The last gear in a small robot's wheel drive, two per robot, 400,000 a year.

It turns the wheel's steel axle, which is plain and 7 mm in diameter where the gear sits. A pinion of 10 teeth drives it: module 0.9, 20 degrees, profile shift +0.3, moulded in acetal. The centres are 18.9 apart and the reduction must be 3.2 to 1.

Heights are from the gearbox's inner face. The pinion's teeth run from 9.8 to 14.7, and the axle's 7 mm length ends at 14.8, with a chamfer over its last 0.4 mm. Another wheel turns below, with its top face at 9.8. The lid's inside is at 15.1.

Torque at the axle is 0.15 N m in normal running and 0.7 N m at a door sill, at up to about 150 rpm. The box is greased once and closed for life. Nobody adjusts the mesh.

A ratio of 3.2 on a 10-tooth pinion sets 32 teeth. The pinion's shift of +0.3 needs -0.3 here, which keeps the centres at 0.9 x 42 / 2 = 18.9. The teeth are slightly thin, for backlash without adjustment.

Peak tooth load is 0.7 / 0.0144 = 49 N. If the teeth met the root in sharp corners, they would be only 1.4 mm thick there. That would make the form factor about 0.20, and with a face of 4.5 mm the root would see 49 / (4.5 x 0.9 x 0.20) = 60 MPa. Acetal yields at about 65, and a sharp corner adds to the stress. So each tooth root has a fillet of 0.5 mm, which still clears the pinion's tips. The form factor is then about 0.29, and the root sees 49 / (4.5 x 0.9 x 0.29) = 42 MPa. Acetal bears that for short peaks; in normal running it is 9 MPa. The face just fits, with 0.4 mm to the wheel below and to the lid.

I mould the gear, teeth included. A ring-shaped recess 2.2 deep in the lower face leaves a 2.3 mm web, near the thickness of hub and rim, so the gear cools evenly and stays round. The bore is 6.92, or 0.08 tight on the axle. At 0.7 N m this press fit has to pass 200 N over 92 mm² of bore, about 2.2 MPa. With a friction of 0.2 that takes a pressure of 11 MPa. New, the fit gives about 16 MPa, but within some thousand hours acetal relaxes to less than half of that, about 7 MPa, and the gear then slips at about 0.45 N m. So a plain axle won't do. The axle is still plain there, and I ask its designer for a straight knurl under the gear, rolled to 0.6 mm pitch and 7.2 mm over the crests, from 10.4 to 14.4. Its 36 ridges bite 0.14 mm into the bore, so at 0.7 N m the 200 N bear on 36 x 0.14 x 4 = 20 mm² of acetal, with 10 MPa. The ridges' flanks slope at 45 degrees, so they also push the hub outward, with up to 200 N over 88 mm², or 2.3 MPa; the relaxed fit presses inward with about 7. Whether the gear keeps its grip on that as the acetal relaxes is to be tested.

The model, in build123d:

```python
"""Axle gear. Its lower face is at z = 0, which is 10.2 above the gearbox's inner face; AXLE_STEPS counts from that face."""

from functools import cache
from math import acos, cos, degrees, pi, radians, sin, tan
from build123d import *

def polar(r, angle, centre=(0, 0)):
    return (centre[0] + r * cos(radians(angle)), centre[1] + r * sin(radians(angle)))


DRAFT = 0.6
SHIFT = 0.3
ROOT = 0.5  # fillet at the teeth's roots
LAST_MODULE, LAST_TEETH, LAST_FACE = 0.9, (10, 32), 4.5  # module, teeth of pinion and gear, and the gear's face width
AXLE_STEPS = [(5, -18, -10.2), (6, -10.2, 6.1), (7, 6.1, 14.8)]  # diameter, from, to


def disc(d, *centres):
    with BuildSketch() as sketch:
        with Locations(*(centres or [(0, 0)])):
            Circle(d / 2)
    return sketch.sketch


def teeth(module, count, shift=0, gap_first=False, root_fillet=0):
    """A 20 degree involute outline with a tooth, or a gap, on +x. The teeth are 0.1 module thin, for backlash."""
    pitch_r, pressure = module * count / 2, radians(20)
    base, root, tip = pitch_r * cos(pressure), pitch_r - module * (1.25 - shift), pitch_r + module * (1 + shift)
    half = module * (pi / 2 + 2 * shift * tan(pressure) - 0.1) / (2 * pitch_r) + tan(pressure) - pressure
    start = max(base, root)
    flank = [(r, degrees(half - tan(acos(base / r)) + acos(base / r))) for r in (start, (start + tip) / 2, tip)]
    edges = []
    for k in range(count):
        middle = (k + gap_first / 2) * 360 / count
        rising, falling = ([polar(r, middle + way * a) for r, a in flank] for way in (-1, 1))
        feet = [polar(root, middle + a) for a in (-flank[0][1], flank[0][1], 360 / count - flank[0][1])]
        edges += [Edge.make_three_point_arc(*rising), Edge.make_line(rising[2], falling[2]), Edge.make_three_point_arc(*falling[::-1]), Edge.make_line(*feet[1:])]
        if root < base:
            edges += [Edge.make_line(feet[0], rising[0]), Edge.make_line(falling[0], feet[1])]
    with BuildSketch() as sketch:
        make_face(edges)
        if root_fillet:
            fillet([v for v in sketch.vertices() if v.center().length < root + 0.01], root_fillet)
    return sketch.sketch


def prism(sketch, start, end, slope=DRAFT, plane=Plane.XY):
    """The sketch, extruded from start to end along the plane's normal, and narrowing by the draft."""
    base = plane.offset(start)
    way = plane.z_dir if end > start else -plane.z_dir
    with BuildPart() as body:
        extrude(base * sketch, abs(end - start), dir=way)
    solids = body.solids()
    if slope:
        sides = lambda solid: [f for f in solid.faces() if abs(f.normal_at().dot(way)) < 0.5]
        solids = [solid.draft(sides(solid), Plane(base.origin, z_dir=way), slope) for solid in solids]
    return Part(solids)


def rise(sketch, start, end, slope=DRAFT, plane=Plane.XY):
    """Adds a drafted extrusion to the part that is being built; its root is at start."""
    add(prism(sketch, start, end, slope, plane))


def sink(sketch, start, end, slope=DRAFT, plane=Plane.XY):
    """Cuts a drafted pocket; its mouth is at start."""
    add(prism(sketch, start, end, slope, plane), mode=Mode.SUBTRACT)


def pierce(sketch, start, end, plane=Plane.XY):
    sink(sketch, start, end, 0, plane)


@cache
def make_axle_gear():
    with BuildPart() as gear:
        rise(teeth(LAST_MODULE, LAST_TEETH[1], -SHIFT, True, ROOT), 0, LAST_FACE, 0)
        sink(disc(21.5) - disc(11.5), 0, 2.2, 5)
        pierce(disc(AXLE_STEPS[2][0] - 0.08), 0, LAST_FACE)  # the axle's knurl, 7.2 over its crests, is to bite into this bore
    return gear.part


result = make_axle_gear()
```
